A coil of about 230 ampere-turns lifts this plunger off a small air seat, and a spring puts it back. Design the plunger.

It slides in a 6.1 mm bore. From the seat (datum) to the face of the fixed steel pole is 10.3 mm, and the steel-to-steel gap should be 0.3 mm. Residual magnetism must not hold it up when the current stops. The seat is a land 1 mm across. A nitrile pad, 3.5 mm across and 1.5 mm thick, will be cured into the plunger to close it, and must not pull out.

The return spring is 2.7 mm across and bears on the pole. It needs 5.3 mm of length with the seat shut, and presses with 0.26 to 0.35 N. Air adds about 0.5 N. The air is dry but may carry some moisture at -10 °C. Yearly need: 20,000.

The part must carry flux and resist damp air, so it is 430 stainless, a magnetic grade, turned from bar. It is 6 mm across, for 0.1 mm of play, and 10 mm long, which leaves the 0.3 mm gap.

The pole face gets 0.05 mm of hard chrome. Chrome is not magnetic, so it keeps the steel faces apart and lets the spring win. The travel left is 0.25 mm.

A pocket 3 mm across and 5 mm deep holds the spring; with the gap this makes its 5.3 mm. At the other end, the pad's recess is 3.5 mm across and widens to 4.2 mm over its inner 0.8 mm. The rubber is keyed in this undercut as well as bonded. Between pocket and recess, 3.5 mm of solid steel remains. Both outer edges have 0.2 mm chamfers, so they do not scrape the bore.

The model, in OpenSCAD:

```openscad
// Armature.

$fn = 96;

ARMATURE_D = 6;
ARMATURE_L = 10;
POCKET_D = 3;
POCKET_DEPTH = 5;
PAD_D = 3.5;
PAD_T = 1.5;
PAD_KEY_D = 4.2;
PAD_KEY_T = 0.8;
BREAK = 0.2;  // chamfer on turned edges
eps = 0.01;

module pad_cutter() {
    translate([0, 0, -eps])
        cylinder(d = PAD_D, h = PAD_T + eps);
    translate([0, 0, PAD_T - PAD_KEY_T])  // keyed in an undercut of the armature
        cylinder(d = PAD_KEY_D, h = PAD_KEY_T);
}

module armature() {
    difference() {
        rotate_extrude()
            polygon([
                [0, 0],
                [ARMATURE_D / 2 - BREAK, 0],
                [ARMATURE_D / 2, BREAK],
                [ARMATURE_D / 2, ARMATURE_L - BREAK],
                [ARMATURE_D / 2 - BREAK, ARMATURE_L],
                [0, ARMATURE_L]
            ]);
        pad_cutter();
        translate([0, 0, ARMATURE_L - POCKET_DEPTH])
            cylinder(d = POCKET_D, h = POCKET_DEPTH + eps);
    }
}

armature();
```
